One module gives one IEC 60320 C13 outlet in a rack strip; nine stand side by side. Datum: centre of the front face, x along the strip, y down, sizes in mm.

- Plug: needs a boss 23 (y) x 15.8 (x), 18 high, in a trough 30.6 x 22.6. Blades 2 x 4, the 4 along x, at (-2, 7), (2, 0) and (-2, -7).
- Contacts: one per blade, 5.5 wide in y. Each reaches 4.3 from the blade's middle on the side away from x = 0, and 2.3 on the other. It is loaded from behind and stands on its outer edge 16 deep; its tips are 5.7 deep.
- Rear cover: has two loops, their inner faces 13 either side of centre, with eyes 6.6 wide that catch 9.4 deep.
- Bay 33.9 wide; neighbours' skins 1 thick, to be lapped.
- Housing: mouth 39, lips 1.85, rail at 3.95, groove 42 high, 5.75 deep beyond y = 19.05.
- Push 100 N, pull 50 N.
- 270,000 a year.

The boss, trough and three contact pockets all lie along the plug's way, so one moulding drawn that way makes them. I use PC V0, a tough plastic for a piece that plugs knock against.

The trough's outer wall is 1.6 and its floor 1.8, which puts the back at 20. Pockets of 9 x 5.8 open to the back and leave 1.2 walls between poles 7 apart. In each, two ribs leave 5.5 for the blade, and the contact stands on the outer one at 16. Blade slots are 5.5 x 2.5. Cored holes beside the pockets keep the boss from being solid.

Two barbs, 6 wide and 0.8 high, catch the cover's loops at 9.5. They are square in front and ramped behind. Their side cores need room, so the face's side rims are cut away there.

Tongues 41 high with hooked keys hold the module in the housing. Its right edge runs 0.9 behind the next face.

CAD program (CadQuery, mm):

```python
"""Outlet."""

import math
import cadquery as cq

OUTLET_W = 33.9
LAP, LAP_T, LAP_PLAY = 1, 1, 0.1
MOUTH = 39                                    # between the front lips
DRAFT = 0.5
ROOT_R = 0.4
WALL, RIB, FACE_T = 1.6, 1.2, 2
FACE_H, SEAM = MOUTH - 0.5, 0.2               # face, broken edge at each seam
SINK, GROOVE_W, GROOVE_D = 0.2, 0.5, 0.6      # sunk panel round a coupler, and the groove that frames it
TONGUE_H, PLATE_T, TRAY_H = 41, 3.8, 36       # tongues behind the lips, hollow back
KEY_H = 1.8                                   # a key on each tongue hooks into the rail and ties the walls together
LEAD_IN = 0.4                                 # on the ends of tongues and keys
BARB_H = 0.8
BARB_L = 3
POLE_PITCH = 14
EARTH_OFF = 4
BOSS, BOSS_H = (15.8, 23, 5.3, 3), 18         # its height is the standard's
TROUGH = (22.6, 30.6, 6.2, 5.5)
BLEND = 1
POLES = [(-EARTH_OFF / 2, POLE_PITCH / 2), (EARTH_OFF / 2, 0), (-EARTH_OFF / 2, -POLE_PITCH / 2)]  # line, earth, neutral
OUTLET_PANEL, BLADE_SLOT = (28.6, 35.6), (5.5, 2.5)
FLOOR_T = 1.8                                 # of the trough
OUTLET_BACK = SINK + BOSS_H + FLOOR_T
POCKET, POCKET_AT = (9, POLE_PITCH / 2 - RIB), 3.2
CORE_OUT = 2.6
SHROUD_X = TROUGH[0] / 2 + WALL
BARB_AT, BARB_W = 9.5, 6                      # catches of the cover
SEAT_AT = 16


def at(depth, x=0, y=0):
    """Workplane that faces the back."""
    return cq.Workplane("XY", origin=(x, y, depth))


def to_front(depth, x=0):
    """Workplane that faces the front."""
    return cq.Workplane(cq.Plane((x, 0, depth), (1, 0, 0), (0, 0, -1)))


def edges_at(depth):
    """Selects the edges of the shroud and all within it at one depth."""
    x, y = SHROUD_X + ROOT_R, TROUGH[1] / 2 + WALL + ROOT_R
    return cq.selectors.BoxSelector((-x, -y, depth - 0.01), (x, y, depth + 0.01))


def rounded(width, height, radius):
    return cq.Sketch().rect(width, height).vertices().fillet(radius).reset()


def coupler(across, along, cut, radius, grow=0):
    """Outline of an appliance coupler, with its cut corners toward +X."""
    return (
        cq.Sketch()
        .rect(across + 2 * grow, along + 2 * grow)
        .vertices(">X").chamfer(cut + grow * (2 - math.sqrt(2))).reset()
        .vertices("not <X").fillet(max(BLEND + grow, ROOT_R)).reset()
        .vertices("<X").fillet(radius + grow).reset()
    )


def make_plate(pitch):
    """All behind the skin of the face is set over to the right, so that no seam leads straight in."""
    face, back = pitch / 2, pitch - 2 * LAP_PLAY
    left, right = LAP - back / 2, LAP + back / 2
    plate = (
        cq.Workplane("XZ")
        .polyline([(-face, 0), (face, 0), (face, LAP_T + LAP_PLAY), (right, LAP_T + LAP_PLAY + SEAM),
                   (right, FACE_T), (left, FACE_T), (left, LAP_T), (-face, LAP_T)])
        .close()
        .extrude(FACE_H / 2, both=True)
        .edges("|Y and <Z").chamfer(SEAM)
    )
    tongues = (
        at(FACE_T, LAP)
        .rect(back, TONGUE_H)
        .extrude(PLATE_T - FACE_T)
        .edges("|Z").chamfer(LEAD_IN)
        .edges("|Y and >Z").chamfer(LEAD_IN)
    )
    key = cq.Sketch().rect(back - 2 * LEAD_IN, RIB).vertices().chamfer(LEAD_IN).reset()
    keys = (
        at(PLATE_T, LAP, (TONGUE_H - RIB) / 2)
        .placeSketch(key)
        .extrude(KEY_H, taper=1)
        .mirror("XZ", union=True)
    )
    return plate.union(tongues).union(keys)


def tray_span(pitch):
    """The inner faces of a module's two rims."""
    half = pitch / 2 - LAP_PLAY - RIB
    return LAP - half, LAP + half


def tray(xs):
    """A hollow in the back of a module."""
    return (
        to_front(PLATE_T, sum(xs) / 2)
        .placeSketch(rounded(xs[1] - xs[0], TRAY_H, ROOT_R))
        .extrude(PLATE_T - FACE_T, taper=DRAFT)
    )


def sunk_panel(size):
    panel = at(0).placeSketch(rounded(*size, 1)).extrude(GROOVE_D)
    island = (
        at(SINK)
        .placeSketch(rounded(size[0] - 2 * GROOVE_W, size[1] - 2 * GROOVE_W, 1 - GROOVE_W))
        .extrude(GROOVE_D)
    )
    return panel.cut(island)


def contact_pocket():
    """Two ribs guide the blade, and the contact's web stands on the outer one."""
    pocket = (
        to_front(OUTLET_BACK)
        .placeSketch(rounded(*POCKET, ROOT_R))
        .extrude(OUTLET_BACK - POCKET_AT, taper=DRAFT)
    )
    ribs = (
        at(POCKET_AT)
        .rarray(BLADE_SLOT[0] + POCKET[0], 1, 2, 1)
        .rect(POCKET[0], WALL)
        .extrude(SEAT_AT - POCKET_AT, taper=DRAFT)
    )
    return pocket.cut(ribs)


floor = SINK + BOSS_H
outlet = make_plate(OUTLET_W).cut(tray(tray_span(OUTLET_W)))

# way for the mould's side cores
outlet = outlet.cut(
    at(FACE_T).box(OUTLET_W + 2 * LAP, 2 * BARB_W, PLATE_T, centered=(True, True, False))
)

shroud = (
    at(FACE_T)
    .placeSketch(coupler(*TROUGH, grow=WALL))
    .extrude(OUTLET_BACK - FACE_T, taper=DRAFT)
)
outlet = outlet.union(shroud).edges(edges_at(FACE_T) + edges_at(OUTLET_BACK)).fillet(ROOT_R)
outlet = outlet.cut(sunk_panel(OUTLET_PANEL))

# IEC 60320 C13 boss in a trough for the shroud of the plug
trough = at(SINK).placeSketch(coupler(*TROUGH)).extrude(BOSS_H, taper=DRAFT)
boss = to_front(floor).placeSketch(coupler(*BOSS)).extrude(BOSS_H, taper=DRAFT)
outlet = outlet.cut(trough).union(boss).edges(edges_at(floor)).fillet(ROOT_R)
outlet = outlet.cut(at(SINK).pushPoints(POLES).rect(*BLADE_SLOT).extrude(POCKET_AT - SINK))

# a pocket for each contact and a core-out beside it
pocket = contact_pocket()
for x, y in POLES:
    outlet = outlet.cut(pocket.translate((x, y, 0)))
core_x = BOSS[0] / 2 - WALL - CORE_OUT / 2
outlet = outlet.cut(
    to_front(OUTLET_BACK, -core_x)
    .placeSketch(rounded(CORE_OUT, POCKET[1], 0.6))
    .extrude(OUTLET_BACK - POCKET_AT, taper=DRAFT)
)
outlet = outlet.cut(
    to_front(OUTLET_BACK, core_x)
    .rarray(1, POCKET[1] + 2 * RIB + CORE_OUT, 1, 2)
    .circle(CORE_OUT / 2)
    .extrude(OUTLET_BACK - POCKET_AT, taper=DRAFT)
)

# barbs for the cover: square to the front, a ramp to the back
barbs = (
    cq.Workplane("XZ")
    .polyline([(SHROUD_X - 0.5, BARB_AT), (SHROUD_X + BARB_H, BARB_AT), (SHROUD_X + BARB_H, BARB_AT + 0.5),
               (SHROUD_X - 0.5, BARB_AT + BARB_L)])
    .close()
    .extrude(BARB_W / 2, both=True)
    .mirror("YZ", union=True)
)

result = outlet.union(barbs)
```
